This door closes the nose of a label gun and carries its ink roller, so that opening it brings the roller out for changing. No tools; a thumb must open it with 10 N at most.

Datum is the hinge axis, x back, z up; widths are from the middle plane. Two fixed pegs, 3.1 mm thick, stand from 14.3 in to 11.3 on each side. The opening is bounded by rims at 14.3, the nose's front at x = -19 and its top at z = 69. A roof 2 mm thick lies under that top from x = -16.4 back to -8.3; a round gap in it, 11.8 mm across and centred on x = -16.3, leaves room for a thumb tab. For a catch, the case has a square ledge with its rear face at x = -6.2 and its underside at z = 60.3.

The ink rocker's arms run from 11.9 to 13.7 on each side, on a knurled 2 mm axle, 30 mm long, at x = -10.5, z = 51.5, which must be held fast. Notches in the rims, 16 mm deep from the middle plane and from z = 47 to 51, let the axle's ends out as the door opens. The print head's sides sweep past the ledge from 8.9 outward. A 22 x 19 mm sticker goes on the front. The roller pulls out with 5.5 N. 200,000 a year.

All of this fits one ABS moulding, catch included. The plate is 2 mm thick and 28 mm wide, 0.3 mm clear of each rim. A narrower tongue follows the nose down to a hinge barrel with 3.4 mm bores for the pegs.

Two fingers, 10.5 mm long and 1.1 mm thick, reach back under the ledge. Their nibs are 0.6 mm high and stand 0.4 mm behind it, so they bend by a strain of 3 x 1.1 x 0.4 / (2 x 10.5^2) = 0.6 % as they pass. The holding face slopes at 45 degrees, not 90, so that a plain pull can free it. Nibs 1 mm high with a face of 60 degrees would miss the 10 N: the two fingers, each 5.6 mm wide, would bend by 0.8 mm and press up with about 5.7 N, and at a friction of 0.3 the pull would be 5.7 x (0.3 + 1.73) / (1 - 0.3 x 1.73) = 24 N at the ledge, or 21 N at the thumb tab. With the lower nibs they press with 2.8 N, and even at a friction of 0.5 the thumb needs 2.8 x 1.5 / 0.5 x 60 / 68 = 7.4 N, to be tested. Play in the hinge can lower the door by 0.15 mm and leave the nibs 0.25 mm of hold, so the test must also show that it stays shut. The fingers end 7.8 mm from the middle, 1.1 mm inside the head's sides.

The thumb gets a round tab, 11.2 mm across, between two slits in the top edge. Two lugs hold the rocker's axle in 1.99 mm holes and end at 11.6 mm, 0.3 mm short of the arms. A 0.2 mm recess takes the sticker.

CAD program (OpenSCAD, mm):

```openscad
// Ink door.

$fn = 96;

wall = 2;
slope = 1;
fine_slope = 0.6;
peg_d = 3.1;
door_at = [19, 13];
door_half = 14;
door_front = -18.8;
door_knee = 37;
door_top = 68.5;
barrel_r = 2.7;
tab_r = 5.6;
tab_x = 2.7;
slit_y = 6.4;
tongue_half = 9.3;
sticker_w = 22;
sticker_h = 19;
sticker_t = 0.2;
sticker_z = 51;
ledge_x = 12.8;
axle = [-10.5, 51.5];
axle_d = 2;
lug_in = 9;
lug_out = 11.6;

door_back = door_front + wall;
// two fingers click behind the case's ledge; the print head's sides pass outside them
catch_z = 59;
catch_t = 1.1;
catch_in = 2.2;
catch_out = 7.8;
catch_h = 0.6;

eps = 0.01;

// A profile in x and z, extruded to both sides of the door's middle.
module across(half) {
    rotate([90, 0, 0])
        linear_extrude(height = 2 * half, center = true)
            children();
}

// The room between the door's lugs, or between its fingers.
module door_gap(half) {
    narrow = half + door_front * tan(slope);
    translate([0, 0, 40])
        linear_extrude(height = 30)
            polygon([[0, -half], [0, half], [door_front, narrow], [door_front, -narrow]]);
}

// lugs for the rocker's axle
module lugs() {
    low = [door_back - 1, axle[1] - 3.5];
    high = [door_back - 1, axle[1] + 3.5];
    difference() {
        across(lug_out)
            hull() {
                offset(r = 2.5)
                    offset(delta = -2.5)
                        polygon([
                            low,
                            [axle[0] + 2.6, axle[1] - 2.6],
                            [axle[0] + 2.6, axle[1] + 2.6],
                            high
                        ]);
                // the corners inside the panel stay sharp
                polygon([low, axle, high]);
            }
        door_gap(lug_in + 0.3);
    }
}

// the nib holds with a face of 45 degrees, so that a thumb can free it, and goes in on a ramp of 21
foot = ledge_x - door_at[0] - 0.1;
top = catch_t + catch_h;
crest = foot + catch_h / tan(45);

module fingers() {
    difference() {
        translate([0, 0, catch_z])
            across(catch_out)
                polygon([
                    [door_back - 1, 0],
                    [crest + 2.4, 0],
                    [crest + 2.4, 0.9],
                    [crest + 0.3, top],
                    [crest, top],
                    [foot, catch_t],
                    [door_back - 1, catch_t]
                ]);
        door_gap(catch_in + 0.1);
    }
}

module panel() {
    round_r = 1.9;
    across(door_half)
        polygon(concat(
            [[door_front, door_knee], [door_back, door_knee], [door_back, door_top]],
            [for (a = [90 : 360 / $fn : 180])
                [door_front + round_r + round_r * cos(a), door_top - round_r + round_r * sin(a)]]
        ));
}

module barrel() {
    across(door_half)
        circle(r = barrel_r);
}

// the tongue follows the nose down to the hinge
module tongue() {
    across(tongue_half)
        polygon([
            [door_front, door_knee],
            [-1.1, 0],
            [2.2, 0],
            [door_back, door_knee + 0.4],
            [door_front, door_knee + 0.4]
        ]);
}

module tab() {
    translate([0, 0, door_top])
        mirror([0, 0, 1])
            linear_extrude(height = 1.6)
                polygon(concat(
                    [[door_back - eps, -tab_r]],
                    [for (a = [-90 : 360 / $fn : 90])
                        [tab_x - door_at[0] + tab_r * cos(a), tab_r * sin(a)]],
                    [[door_back - eps, tab_r]]
                ));
}

module slits() {
    for (y = [slit_y, -slit_y])
        translate([door_front - eps, y, door_top])
            rotate([90, 0, 90])
                linear_extrude(height = wall + 2 * eps)
                    hull()
                        for (s = [-1, 1])
                            translate([0, s * (10 - 1.5) / 2])
                                circle(d = 1.5);
}

module sticker() {
    translate([door_front - eps, 0, sticker_z])
        rotate([90, 0, 90])
            linear_extrude(height = sticker_t + eps)
                offset(r = 1.5)
                    offset(delta = -1.5)
                        square([sticker_w + 1, sticker_h + 1], center = true);
}

// a raised ring on the tongue's front, revolved about the normal of that face
ring_h = 0.3;
ring_draft = ring_h * tan(35);

module ring() {
    translate([(door_front - 1.1) / 2, 0, door_knee / 2])
        rotate([0, atan2(-door_knee, door_front + 1.1), 0])
            rotate_extrude()
                polygon([
                    [4.8, -eps],
                    [6, -eps],
                    [6, 0],
                    [6 - ring_draft, ring_h],
                    [4.8 + ring_draft, ring_h],
                    [4.8, 0]
                ]);
}

module axle_hole() {
    across(door_half)
        translate(axle)
            circle(d = axle_d - 0.01);
}

// the hinge's bore narrows from both ends to the middle
bore_r = peg_d / 2 + 0.15;

module bore() {
    rotate([90, 0, 0])
        rotate_extrude()
            polygon([
                [0, -door_half - eps],
                [bore_r, -door_half - eps],
                [bore_r, -door_half],
                [bore_r - door_half * tan(fine_slope), 0],
                [bore_r, door_half],
                [bore_r, door_half + eps],
                [0, door_half + eps]
            ]);
}

module door() {
    difference() {
        union() {
            panel();
            tongue();
            barrel();
            tab();
            lugs();
            fingers();
            ring();
        }
        slits();
        sticker();
        axle_hole();
        bore();
    }
}

door();
```
